A robot's drawer cabinet stands on four posts above its base. This part joins the two, and its edge is in plain view all round.

Origin at the robot's centre, front toward −y; heights from the post tops.
- Posts: 20 mm across, M8 from above, at (±170, ±145).
- Cabinet side frames: feet 2 mm thick, x ±196 to ±222, held by M5 × 10 screws from above at (±207, −185), (±207, 0) and (±207, 185).
- Cabinet outline: 490 × 540 with 45 mm corners, to be matched.
- The lowest shelf has a lip 428 wide at y −222 to −220. It reaches down to height 1, and drops in from above.
- Cable sleeve: 26 mm, at (−70, 232).
- The lowest drawer front begins at height 12.
- Load: 900 N, which may come wholly on the two front posts when the robot is about to tip.
- 200 a year; keep it light.

The frames' walls stand 51 mm outside the posts, so this plate works in bending. At 8 mm thick, with 31 mm of metal left beside a post hole, 450 N gives 450 × 51/(31 × 8²/6) = 69 MPa. If the posts take none of that moment, it runs on from post to post through a strip only 18 mm wide, and gives 450 × 51/(18 × 8²/6) = 120 MPa there. 5052-H32 aluminium yields at about 190 MPa, so the plate holds either way. The same 8 mm gives the M5 screws ten turns of thread, so no nuts are needed underneath.

The outline follows the cabinet exactly, and the visible edge is powder-coated with the faces. The plate is laser-cut; only the six M5 holes are tapped.

Large windows between the posts and frames take out about 3.2 kg. The front one runs into a slot 442 × 12, which gives the shelf lip room to drop in. Post holes are 9 mm, and the cable sleeve passes a 26.5 mm hole.

The part in FreeCAD (millimetres):

```python
"""Cabinet floor."""

import FreeCAD as App
import Part
from FreeCAD import Vector

CLEAR = {3: 3.4, 4: 4.5, 5: 5.5, 6: 6.6, 8: 9}


def four(x, y, z=0):
    return [(sx * x, sy * y, z) for sy in (-1, 1) for sx in (-1, 1)]


def two(x, y=0, z=0):
    return [(-x, y, z), (x, y, z)]


WIDTH, CORNER = 490, 45
DEPTH = 540
FLOOR_T = 8
POSTS = four(170, 145)
TRUNK, TRUNK_D = (-70, 232, 0), 26
FRAME_X = 220
FACE_Y = 222
FOOT_SCREWS = [p for y in (-185, 0, 185) for p in two(207, y)]


def rounded_box(width, depth, height, r, x=0, y=0, z=0):
    """A box centred on x, y and standing on z, its upright edges rounded."""
    box = Part.makeBox(width, depth, height, Vector(x - width / 2, y - depth / 2, z))
    upright = [e for e in box.Edges if e.BoundBox.ZLength > height / 2]
    return box.makeFillet(r, upright)


def drill(shape, d, points, reach=1200):
    """Through holes along z, reach to either side of each point."""
    holes = [Part.makeCylinder(d / 2, 2 * reach, Vector(x, y, z - reach)) for x, y, z in points]
    return shape.cut(holes)


def windows(shape, size, r, centres, reach=600):
    """Rounded windows right through."""
    for x, y in centres:
        shape = shape.cut(rounded_box(*size, 2 * reach, r, x, y, -reach))
    return shape


def make_cabinet_floor():
    floor = rounded_box(WIDTH, DEPTH, FLOOR_T, CORNER)
    floor = windows(floor, (380, 250), 20, [(0, 0)])
    floor = windows(floor, (290, 294), 20, [(0, 0)])
    floor = windows(floor, (380, 44), 10, [(0, 187)])
    floor = windows(floor, (380, 56), 10, [(0, -193)])
    floor = windows(floor, (2 * FRAME_X + 2, 12), 3, [(0, -FACE_Y + 2)])  # takes the lowest shelf's lip
    floor = drill(floor, CLEAR[8], POSTS)
    floor = drill(floor, TRUNK_D + 0.5, [TRUNK])
    floor = drill(floor, 5, FOOT_SCREWS)
    return floor.removeSplitter()


result = make_cabinet_floor()
Part.show(result)
```
